Four electronic units of a pallet truck share one mounting on a steel bulkhead, 324 mm wide; 150 mountings are needed a year. Heights are from the floor, sideways sizes from the centre line. The units are fixed by M5 x 8 screws through 3 mm ears: at 66 left, heights 394 and 510; at 84 right, 404 and 500; at 84 left and 84 right, 566 and 662. The bulkhead has M6 threads at height 404 (26 right, 4 left) and at height 612 (14 either side). A cable opening 70 wide and 34 high is centred at height 650. Two ram pins, 135 mm long with 26 mm heads, lie across the truck and rise and fall with the forks. For a seal change the forks are propped 75 mm above their lowest position; the pins are then at height 540, and their heads come within 3 mm of the bulkhead's front face. They must slide inward until their inner ends are 32 mm from the centre line, with the units left in place; only the 4 mm lead between the two left units, which crosses the left pin's way at 48 left, is unplugged first.

The ram pins shape this plate. Their heads sweep through the space that it occupies, so between heights 523 and 557 it narrows to a neck 44 mm wide. That gives each pin a lane 34 mm high for its 26 mm head, and 10 mm to spare at the inner end. The head has 4 mm free above and below, so the forks must be propped at their height to within that. Below and above the lanes the plate spreads to about 255 mm to carry two units each.

A notch 84 mm wide in the upper edge, down to height 626, goes round the cable opening and leaves room for a grommet's rim.

I use 6 mm aluminium 5052, laser-cut and tapped. It spreads the units' heat into the bulkhead better than steel, and needs no coating. The M5 screws have 5 mm left after the ears, so they hold in the plate without touching the bulkhead. Four 6.6 mm holes take the M6 screws, so units and plate can be put on from the front.

The part in CadQuery (millimetres):

```python
"""Controller plate."""

import cadquery as cq

SIDES = (-1, 1)
CLEAR = {3: 3.4, 4: 4.5, 5: 5.5, 6: 6.6, 8: 9, 10: 11, 12: 13.5}  # ISO 273 clearance holes
LIFT = 75
RAM_TOP_Z = 465 + LIFT
EAR = 12
PANEL_T = 6
PANEL_SCREWS = [(-26, 404), (4, 404), (-14, 612), (14, 612)]
PIN_LANE = 17  # kept free above and below the top pins, so that they slide inward past the controllers
PANEL_UNITS = {"steering": ((66, 452), 104, 96, 22), "converter": ((-84, 452), 84, 84, 28), "hub": ((-84, 614), 84, 88, 40), "safety": ((84, 614), 84, 88, 40)}


def mirrored(corners, k=0):
    """Half an outline, followed by its mirror image in coordinate k."""
    return [*corners, *[tuple(-v if i == k else v for i, v in enumerate(c)) for c in corners[::-1] if c[k]]]


def ears(*units):
    centres = []
    for unit in units:
        (u, v), length, _, _ = PANEL_UNITS[unit]
        reach = (length + EAR) / 2
        centres += [(u, v + s * reach) for s in SIDES]
    return centres


def holes(d, *centres):
    """Round holes through the plate."""
    return cq.Workplane("YZ").pushPoints(centres).circle(d / 2).extrude(PANEL_T)


low, high = RAM_TOP_Z - PIN_LANE, RAM_TOP_Z + PIN_LANE
result = (
    cq.Workplane("YZ")
    .polyline(mirrored([(126, 386), (126, low), (22, low), (22, high), (128, high), (128, 672), (42, 672), (42, 626)]))
    .close()
    .extrude(PANEL_T)
    .edges("|X")
    .fillet(6)
    .cut(holes(CLEAR[6], *PANEL_SCREWS))
    .cut(holes(5, *ears(*PANEL_UNITS)))
)
```
